Behind the battery of a camera drone this shelf holds the power board above the motor's speed controller. Measured from the nose tip (x right, y up from the chord plane, z aft), it spans two 3 mm bulkheads with facing sides at z 732 and 840, its top is at y −5, and the board, 62 by 84 mm and centred at z 780, stands on four M3 pillars at x ±27, z 742 and 818; the controller below, 39 by 52 mm and centred at z 796, must be reachable from above once the board is off. Pulling the battery's plug can tug the board with 50 N, the place is warm and slightly damp, and 200 are needed a year.

The shelf is really a frame, since the controller has to be reached through it. A window of 44 by 84 mm with 6 mm corners passes the controller's 39 mm width and a screwdriver.

I use 3 mm birch plywood, laser-cut with its face grain fore and aft. It is light, can't short the board above it, and glues to the bulkheads. Varnish keeps out the damp.

The outside is 68 by 108 mm, which leaves side strips 12 mm wide for the four 3.2 mm pillar holes. A tab 24 mm wide at each end enters a slot in its bulkhead.

The narrowest place is the front strip, 6 mm wide. The battery lies ahead, so its lead tugs at the front of the board and the two front pillars take nearly all of the 50 N. Each pulls 25 N at 15 mm from the tab: 375 N mm on 9 mm³, or 42 MPa if the tab alone held the shelf. Three-ply birch bears some 60 MPa along its face grain but only about 10 MPa across it, and this strip lies across it. So the front edge must be glued to the bulkhead over its full 68 mm, which spares the strip. Each side strip then carries its pillar 10 mm behind that edge: at most 250 N mm on the 13.2 mm³ left beside the hole, or 19 MPa along the grain, which the plywood bears.

CAD program (CadQuery, mm):

```python
"""Power shelf; x and z are the aircraft's, but y 0 is the shelf's top, which sits at y -5 in the aircraft."""

import cadquery as cq

PLY = 3
BULKHEAD_Z = {"battery": 729, "tail": 840}  # front faces
TAB_W = 24
SHELF_HALF = 34
SHELF_WINDOW = 44
POWER_Z = 780
POWER_SIZE = (62, 84)
POWER_HOLES = (54, 76)


def tray(front, rear, half):
    """Between two bulkheads, with a tab in each."""
    length = BULKHEAD_Z[rear] - BULKHEAD_Z[front] - PLY
    plan = cq.Workplane("XZ", origin=(0, 0, BULKHEAD_Z[rear] - length / 2))
    return plan.rect(2 * half, length).extrude(PLY).union(plan.rect(TAB_W, length + 2 * PLY).extrude(PLY))


power = cq.Workplane("XZ", origin=(0, 0, POWER_Z))
window = power.rect(SHELF_WINDOW, POWER_SIZE[1]).extrude(PLY).edges("|Y").fillet(6)
holes = power.rarray(*POWER_HOLES, 2, 2).circle(3.2 / 2).extrude(PLY)

result = tray("battery", "tail", SHELF_HALF).cut(window).cut(holes)
```
